Fence posts round a robot cell are anchored to concrete with M8 anchors, two to a post. With the post in place, the anchor holes are marked through its foot, and then drilled. Design that foot.

Datum: the post's centre and the floor.
- Post: 50 x 40 x 5 box section, welded on upright, its 50 side along the fence.
- Behind the post, from 20 off its centre, a strut's end plate begins 15 above the floor. The strut takes all loads across the fence.
- Along the fence, a person leaning with 300 N at 1.7 m is shared by two posts 950 apart. It reaches one foot as 540 N of lift.

Trucks and brooms pass, so keep it low and short. 600 a year.

Since the strut holds the post across the fence, the foot only has to resist lift and sliding. Both anchors can go in line with the fence, where nothing else stands.

- **Plate:** 100 x 50 x 9.53, laser-cut from mild steel, with 5 mm corners. It reaches 5 beyond the post at front and back for the weld, and passes under the strut's plate with over 5 to spare.
- **Holes:** 9 across, 36 either side of the centre. An M8 anchor passes with 1 to spare. They are 11 from the post's wall and 14 from the plate's end.
- **Strength:** each anchor holds 270 N on an 11 lever. Over 50 x 9.53² / 6 = 757 mm³ that is 4 MPa, so the plate stays flat.

It is small enough to be tumbled, which takes off the sharp edges. It is then welded to its post while still bare, and the two are powder-coated together.

CAD program (build123d, mm):

```python
"""Post foot."""

from build123d import *

CUT = Mode.SUBTRACT
ON_Z = Plane.XY
STANDING = (Align.CENTER, Align.CENTER, Align.MIN)


def disc(on, d, a, b, spots=((0, 0),), mode=Mode.ADD):
    with Locations(*[on.location * Pos(u, v, min(a, b)) for u, v in spots]):
        Cylinder(d / 2, abs(b - a), align=STANDING, mode=mode)


def outline(*points):
    """A sketch through (u, v) or (u, v, corner radius)."""
    turn = sum(p[0] * q[1] - q[0] * p[1] for p, q in zip(points, points[1:] + points[:1]))
    with BuildSketch() as sketch:
        Polygon(*[p[:2] for p in (points if turn > 0 else points[::-1])], align=None)
        for u, v, r in (p for p in points if len(p) == 3 and p[2]):
            fillet(sketch.vertices().sort_by_distance((u, v, 0))[0], r)
    return sketch.sketch


def pad(u, v, r=0):
    return outline((u[0], v[0], r), (u[1], v[0], r), (u[1], v[1], r), (u[0], v[1], r))


def prism(on, sketch, a, b, mode=Mode.ADD):
    extrude(on.offset(a) * sketch, amount=b - a, dir=on.z_dir, mode=mode)


SIDES = (-1, 1)
COMB_T = 9.53
POST_FOOT = (100, 50, COMB_T)
ANCHOR_HOLE = 9

long, wide, high = POST_FOOT
with BuildPart() as part:
    prism(ON_Z, pad((-long / 2, long / 2), (-wide / 2, wide / 2), 5), 0, high)
    disc(ON_Z, ANCHOR_HOLE, 0, high, [(side * (long / 2 - 14), 0) for side in SIDES], CUT)

result = part.part
```
